Hold a sheathed robot cable, 20 mm in diameter, against the outer side of a welding robot's lower arm. Two places need it, so 800 pieces a year.

At each place the arm has a machined pad, 72 mm across the cable and 20 mm along it. With the datum at the pad's centre, M5 threads 12 mm deep lie 27 mm to each side, across the cable. The cable lies flat on the pad over the centre. A welding hose is tied outside the cable and begins 23.7 mm above the pad; don't touch it.

Shoulder and elbow swing quickly, and about a kilogram of free cable pulls lengthwise with an estimated 35 N. The cable must not creep, and its sheath must not be cut or crushed. Expect spatter and dust. Fitters open these clamps whenever a harness is changed, with the arm in place.

A strip bent to a hat does this with two screws and no loose parts. I laser-cut it from 2 mm S235, 16 mm wide, so it stays on the 20 mm pad. Left sharp from the laser, its two long edges would cut the sheath where the cable swings out of the clamp. So they are deburred and rounded to 0.5 mm before the strip is bent, on both faces, so that no sharp side can end up against the cable.

The grip comes from the height. Inside, the hat is 19.4 mm high over a 20 mm cable, so tightening the feet down on the pad squeezes the sheath by 0.6 mm and no more, however hard the screws are pulled. The inside is 22 mm wide, which lets the sheath spread sideways by 1 mm on each side.

The hold against 35 N is not proven yet. With a friction of 0.3 on top and bottom, it takes 35 / (2 x 0.3) = 58 N of squeeze, and whether 0.6 mm gives that depends on how firm the cable is. Pull a clamped piece of it with 35 N before the batch is cut. If it slips, the hat must be made lower; tighter screws won't help.

The top is at 21.4 mm, under the hose at 23.7 mm. The feet reach 35 mm from the centre, with 5.5 mm holes at 27 mm. A screw head begins almost 8 mm outside the foot's bend and sits flat. The bends have a 2 mm inner radius, equal to the sheet's thickness, which mild steel takes without cracking.

The model, in OpenSCAD:

```openscad
// Harness clamp.

$fn = 96;

CLEAR_5 = 5.5;
PAD_SPAN = 54;
HARNESS_D = 20;
CLAMP_T = 2;
CLAMP_W = 16;
CLAMP_SQUEEZE = 0.6;
CLAMP_EDGE = 0.5;  // radius of the long edges on both faces of the strip, which keeps them from cutting the sheath

eps = 0.1;

foot_x = PAD_SPAN / 2 + 8;
leg_x = HARNESS_D / 2 + CLAMP_T / 2 + 1;
foot_z = CLAMP_T / 2;
top_z = HARNESS_D - CLAMP_SQUEEZE + CLAMP_T / 2;
bend_r = CLAMP_T * 1.5;  // along the middle of the strip

// Unit normal to the left of a heading in the XZ plane.
function left(heading) = [-sin(heading), cos(heading)];

// Stations [x, z, heading] round a bend; turn is 1 to the left, -1 to the right.
function bend(centre, from, turn) =
    let (steps = $fn / 4)
    [for (i = [0 : steps])
        let (h = from + turn * 90 * i / steps, p = centre - turn * bend_r * left(h))
        [p[0], p[1], h]];

// The middle of the strip, from the left foot to the right one.
CLAMP_PATH = concat(
    [[-foot_x, foot_z, 0]],
    bend([-leg_x - bend_r, foot_z + bend_r], 0, 1),
    bend([-leg_x + bend_r, top_z - bend_r], 90, -1),
    bend([leg_x - bend_r, top_z - bend_r], 0, -1),
    bend([leg_x + bend_r, foot_z + bend_r], -90, 1),
    [[foot_x, foot_z, 0]]
);

// Points of a rectangle centred on the origin, with rounded corners.
function rounded(size, r) =
    let (steps = $fn / 8)
    [for (k = [0 : 3], i = [0 : steps])
        let (a = 90 * (k + i / steps),
             u = (k == 0 || k == 3) ? 1 : -1,
             v = k < 2 ? 1 : -1)
        [u * (size[0] / 2 - r) + r * cos(a), v * (size[1] / 2 - r) + r * sin(a)]];

// A bent strip: section points (across the thickness, along Y) carried along the path.
module strip(path, section) {
    n = len(path);
    m = len(section);
    polyhedron(
        points = [for (s = path, q = section)
            let (normal = left(s[2]))
            [s[0] + q[0] * normal[0], q[1], s[1] + q[0] * normal[1]]],
        faces = concat(
            [[for (j = [m - 1 : -1 : 0]) j]],
            [for (i = [0 : n - 2], j = [0 : m - 1])
                let (k = (j + 1) % m)
                [i * m + j, i * m + k, (i + 1) * m + k, (i + 1) * m + j]],
            [[for (j = [0 : m - 1]) (n - 1) * m + j]]
        ),
        convexity = 6
    );
}

difference() {
    // the long edges only, without the short ones at the ends of the feet
    strip(CLAMP_PATH, rounded([CLAMP_T, CLAMP_W], CLAMP_EDGE));
    for (x = [-PAD_SPAN / 2, PAD_SPAN / 2])
        translate([x, 0, -eps])
            cylinder(d = CLEAR_5, h = CLAMP_T + 2 * eps);
}
```
